A flexible LED sheet has to be held to the underside of an arch, and its heat spread. The sheet is self-adhesive, 200 mm wide, about 620 mm long and 1 mm thick, and gives off 12 W. Above it is a steel bow 100 mm wide. The bow's inner face is level at a height of 1,000 mm, turns down through shoulders of 88 mm radius, and becomes upright at x = ±264 mm, at a height of 912 mm. A diffuser lies 10.5 mm inside that face, with 206 mm between its sides; the LEDs should stay at least 8 mm from it. M4 screws come down through the bow at (±120, 0) and clamp this part. Other threaded ends may poke through at (±48, 0), (±18, −20) and (±18, 10). Supply 300 a year.

The bow is only half as wide as the LED sheet, so something must carry the sheet's edges. A 202 mm wide strip of aluminium does, with 1 mm to spare beside the sheet and 2 mm to each side of the diffuser.

Thickness comes out of the gap: 10.5 mm less 1 mm of tray and 1 mm of LEDs leaves 8.5 mm. At 1 mm the strip still spreads the heat. 12 W over 0.124 m² is 97 W/m², which is roughly a 10 K rise.

The shape is laser-cut flat, and both shoulders are rolled to 87 mm inside radius, so the outside lies against the bow. The rolled part runs out to the ends, at a height of 915 mm. Rolls leave the end of a sheet flat, so both ends are bent to the radius first.

Two 4.5 mm holes pass the clamping screws. Six 6 mm holes give the other threaded ends room. Bare aluminium will do, as it is hidden.

The part in OpenSCAD (millimetres):

```openscad
// LED tray.

$fn = 96;

ARCH_X = 272;
ARCH_TOP = 1008;
SHOULDER_R = 96;
BOW_N = -8;
BOW_T = 4;
BOW_TOP = ARCH_TOP + BOW_N + BOW_T;
PAD_X = 120;
CROWN_SCREW_X = 48;
// it carries the LED sheet over the sheet's whole width
LED_TRAY_T = 1;
LED_TRAY_W = 202;
LED_TRAY_Z = 915;
TIP_ROOM = 6;
LED_TRAY_N = BOW_N - LED_TRAY_T;
FOOT_HOLES = [for (x = [-18, 18], y = [-20, 10]) [x, y]];
CLEAR_4 = 4.5;

PAD_PLACES = [[-PAD_X, 0], [PAD_X, 0]];
CROWN_PLACES = [[-CROWN_SCREW_X, 0], [CROWN_SCREW_X, 0]];
LED_TRAY_HOLES = [
    [CLEAR_4, PAD_PLACES],
    [TIP_ROOM, concat(CROWN_PLACES, FOOT_HOLES)]
];

// The area under the arch, with its shoulders and crown moved out by n.
module arch(n) {
    hull()
        for (s = [-1, 1])
            translate([s * (ARCH_X - SHOULDER_R), ARCH_TOP - SHOULDER_R])
                circle(SHOULDER_R + n, $fn = 360);
}

// The section of a strip that follows the arch, with its inner face at n.
module hoop(n, thick) {
    difference() {
        arch(n + thick);
        arch(n);
    }
}

// A sheet that follows the arch from one shoulder to the other, with its inner face at n.
module lining(n, thick, width) {
    rotate([90, 0, 0])
        linear_extrude(width, center = true)
            intersection() {
                hoop(n, thick);
                translate([-ARCH_X, LED_TRAY_Z])
                    square([2 * ARCH_X, ARCH_TOP - LED_TRAY_Z]);
            }
}

difference() {
    lining(LED_TRAY_N, LED_TRAY_T, LED_TRAY_W);
    for (holes = LED_TRAY_HOLES, p = holes[1])
        translate([p[0], p[1], LED_TRAY_Z])
            cylinder(d = holes[0], h = BOW_TOP - LED_TRAY_Z);
}
```
